Drill pipes of 254 mm diameter are held in a C-shaped fixed jaw that opens to the rear, and this part widens the jaw's edge where the pipe lies. It sits on the flat outer side of the jaw. That side reaches 210 mm forward of the pipe's axis, and its seat is 255 mm in diameter. A moving jaw presses the pipe forward with 33 kN, shared by two fixed jaws that are each 105 mm thick without this part. The pipe enters and leaves through the rear opening, often wet and gritty. For 12 loaders we need 24 a year.

This is a strip of extra seat, so it follows the pipe and nothing more. The bore is 255 mm, level with the jaw's own seat. The outside is 311 mm, a band 28 mm wide that stays well inside the jaw's 210 mm reach and leaves room for a weld round its edge.

At 15 mm thick it takes each jaw's seat from 105 to 120 mm. Its share of the grip is 33 / 2 × 15 / 120 = 2.1 kN, about 0.5 MPa on the seat, so strength decides nothing here. S355 matches the jaw for welding, and the profile is cut from plate and painted.

The band covers a little under half a circle, over the front. Its two inner corners stand 254.9 mm apart, so the 254 mm pipe still passes.

CAD program (CadQuery, mm):

```python
"""Jaw rim. Thickens the jaw's edge round the pipe's seat.

The pipe's axis runs along z at x = -350, y = 1391.4 (GRIP); x points to the rear and y up.
"""

import math
import cadquery as cq

PIPE_D = 254
TIP_PIN = (-745, 515)
SWING_PIN = (-440, 620)
POST_UP_X = TIP_PIN[0] + SWING_PIN[1] - TIP_PIN[1]  # sideways place of the loader arm's pivot, from the drilling axis, once the post that carries the arm is tipped upright
REACH, GRIP_AHEAD = math.hypot(POST_UP_X, SWING_PIN[0]), 90
GRIP = (SWING_PIN[0] + GRIP_AHEAD, SWING_PIN[1] + math.sqrt(REACH ** 2 - GRIP_AHEAD ** 2))
GRIP_R = PIPE_D / 2 + 0.5

mouth = (
    cq.Workplane("XY")
    .polyline([(GRIP[0] + 10, 1600), (GRIP[0] + 10, GRIP[1]), (GRIP[0] - 30, 1200), (0, 1200), (0, 1600)])
    .close()
    .extrude(15)
)

result = (
    cq.Workplane("XY")
    .pushPoints([GRIP])
    .circle(GRIP_R + 28)
    .circle(GRIP_R)
    .extrude(15)
    .cut(mouth)
)
```
